- Insulates the copper winding from the steel in one slot of a motor's stator.
- Slot, measured from the motor's axis: between two 6 mm teeth 30° apart, backs of the tooth shoes at 23.8 mm, floor at 35.3, both flat and square to the nearer tooth, so that the floor's two halves meet at 36.5 in the slot's middle; mouth 3 mm wide, corner radius 0.5.
- Stack 98 mm long. At each end lies a 3 mm insulating plate with the same slot outline.
- A needle lays 1.0 mm wire through the mouth; a strip then closes the mouth from inside and must overlap the insulation.
- 560 V inverter supply, winding up to 155 °C, later soaked in epoxy resin.
- Twelve slots a motor, 36,000 pieces a year.

The section is the same all along the slot, so 36,000 pieces a year can be cut from one extruded profile. PPSU stands 180 °C, above the winding's 155. The wall is 0.5 mm all round.

The profile follows the slot's floor and both teeth, then turns in under the shoes. Its lips end 5.1 mm from each tooth's middle, about 0.3 mm past the shoe's edge, so no wire can touch the steel there. They also give the closing strip something to lap. About 2.5 mm stays open between them for the wire.

Outside corners have a radius of 0.8 mm, larger than the slot's 0.5, so the liner lies against the flats without jamming in the corners.

At 103.4 mm long it stands 2.7 mm out at each end. The joint between stack and end plate is covered, and the liner still ends inside the 3 mm plate.

The part in CadQuery (millimetres):

```python
"""Slot liner."""

import math
import cadquery as cq

STACK_L = 98
SLOTS = 12
TOOTH_W = 6
SHOE_BACK = 23.8
YOKE_FACE = 35.3
LINER_T, LINER_R, LINER_PROUD = 0.5, 0.3, 2.7  # wall, inside radius, and how far it stands out of the stack at each end
LIP_TO = 5.1


def polar(r, angle):
    return r * math.cos(math.radians(angle)), r * math.sin(math.radians(angle))


def turned_by(point, angle):
    c, s = polar(1, angle)
    return point[0] * c - point[1] * s, point[0] * s + point[1] * c


def slope(angle):
    return math.tan(math.radians(angle))


def both_sides(side, middle):
    return side + [middle] + [(x, -y) for x, y in side[::-1]]


def liner_face(inset):
    """One face of the liner, from the lip under one shoe round the slot to the other lip."""
    half = 180 / SLOTS
    shoe, yoke, flank = SHOE_BACK + inset, YOKE_FACE - inset, TOOTH_W / 2 + inset
    points = ((shoe, LIP_TO), (shoe, flank), (yoke, flank), (yoke, yoke * slope(half)))
    *side, middle = [turned_by(p, -half) for p in points]
    return both_sides(side, middle)


def round_corners(body, corners, radius):
    """Fillet the upright edges that stand on the given (x, y) corners."""
    return (
        body.edges("|Z")
        .filter(lambda e: any(math.dist((e.Center().x, e.Center().y), c) < 0.01 for c in corners))
        .fillet(radius)
    )


outside, inside = liner_face(0), liner_face(LINER_T)

liner = cq.Workplane("XY").polyline(outside + inside[::-1]).close().extrude(STACK_L + 2 * LINER_PROUD)
liner = round_corners(liner, outside[1:-1], LINER_R + LINER_T)
liner = round_corners(liner, inside[1:-1], LINER_R)

result = liner
```
